This plate carries a truck's steered drive wheel. Origin: steering axis, x forward, y left, mm.

- It rests on two decks, 400 apart. M10 screws at x = -110, 0, 110, y = ±228; 10 mm dowels at x = ±55, y = -228.
- Slewing ring below: 180 spigot, eight M8 on a 198 circle, first at 22.5°.
- Steering servo above: 60 pilot at (0, -160), four M6 on a 100 circle, first at 45°.
- Encoder above: 60 pilot at (94.05, 129.44), three M5 on a 76 circle, first at 54°.
- Two 10 mm stop pins at radius 124, 98° either side of +y. M12 × 1 switch at (0, 124).
- Walls at x = -156 and 147. Hoses and leads rise along the rear one at y = ±175, 40 wide, 55 deep.
- Wheel load 5.2 kN; drive force 2.6 kN, any direction, 330 below mid-plate.
- 150 a year.

The plate bridges the gap between the decks with a large hole in its middle, so bending there sets the thickness. Over the 456 mm between screw rows, the wheel load gives 5.2 × 0.456 / 4 = 0.59 kN m. Driving sideways adds half of 2.6 × 0.33, or 0.43 kN m.

Beside the bore and the stop pins only about 100 mm of width is left. At 20 mm thick that gives about 150 MPa. At 12 mm it would be over 400 MPa, beyond the yield of S355.

The outline, 297 × 500 mm, is laser-cut and clears both walls by 3 mm. It laps each deck by 50 mm. Two notches in the rear edge, 53 mm deep, let the hoses and leads pass.

The gears mesh only if the centres are right. The bores for ring, servo and encoder are therefore milled in one set-up, and the small holes are drilled in one jig.

CAD program (CadQuery, mm):

```python
"""Drive plate."""

from math import cos, radians, sin
import cadquery as cq

BULK_X = 368
BULK_T = 6
DECK_Z = 320
BUMPER_X = 677
RISER_Y = 175
BAY_X = BULK_X + BULK_T
STEER_X = 530
MODULE = 2.5
RING_TEETH = 110
PINION_TEETH = 18
PINION_Y = -MODULE * (RING_TEETH + PINION_TEETH) / 2
GAUGE_ANGLE = 54  # where the steering encoder's pinion meets the ring
PLATE_T = 20
OUTER_R, INNER_R, STOP_ANGLE, STOP_PIN, RACE_PILOT = 124, 99, 98, 10, 180
PLATE_SCREWS = [(x, s * 228) for x in (-110, 0, 110) for s in (-1, 1)]
PLATE_DOWELS = [(x, -228) for x in (-55, 55)]
PIN_PRESS = 0.03
SIDES = (-1, 1)


def circle_of(r, count, start=0):
    return [(r * cos(radians(start + k * 360 / count)), r * sin(radians(start + k * 360 / count))) for k in range(count)]


SERVO_PILOT, SERVO_SCREWS = 60.05, [(x, PINION_Y + y) for x, y in circle_of(50, 4, 45)]
GAUGE_AT, GAUGE_SCREWS = circle_of(-PINION_Y, 1, GAUGE_ANGLE)[0], circle_of(38, 3, GAUGE_ANGLE)
STOP_PINS = [circle_of(OUTER_R, 1, 90 + s * STOP_ANGLE)[0] for s in SIDES]

rear, front = BAY_X + 3 - STEER_X, BUMPER_X - 3 - STEER_X
top = (0, 0, DECK_Z + PLATE_T)

notches = (
    cq.Workplane("XY", origin=top)
    .pushPoints([((rear - 30 - 100) / 2, s * RISER_Y - 1) for s in SIDES])
    .rect(-100 - (rear - 30), 58)
    .extrude(-PLATE_T)
    .edges("|Z")
    .fillet(12)
)

plate = (
    cq.Workplane("XY", origin=top)
    .moveTo((rear + front) / 2, 0)
    .rect(front - rear, 500)
    .extrude(-PLATE_T)
    .edges("|Z")
    .fillet(15)
    .cut(notches)
    .pushPoints([(0, 0)]).hole(RACE_PILOT + 0.05)
    .pushPoints(circle_of(INNER_R, 8, 22.5)).hole(9)
    .pushPoints(PLATE_SCREWS).hole(11)
    .pushPoints([(0, PINION_Y), GAUGE_AT]).hole(SERVO_PILOT)
    .pushPoints([(GAUGE_AT[0] + x, GAUGE_AT[1] + y) for x, y in GAUGE_SCREWS]).hole(5)
    .pushPoints(SERVO_SCREWS).hole(6)
    .pushPoints(STOP_PINS + PLATE_DOWELS).hole(STOP_PIN - PIN_PRESS)
    .pushPoints([(0, OUTER_R)]).hole(12)
)

result = plate
```
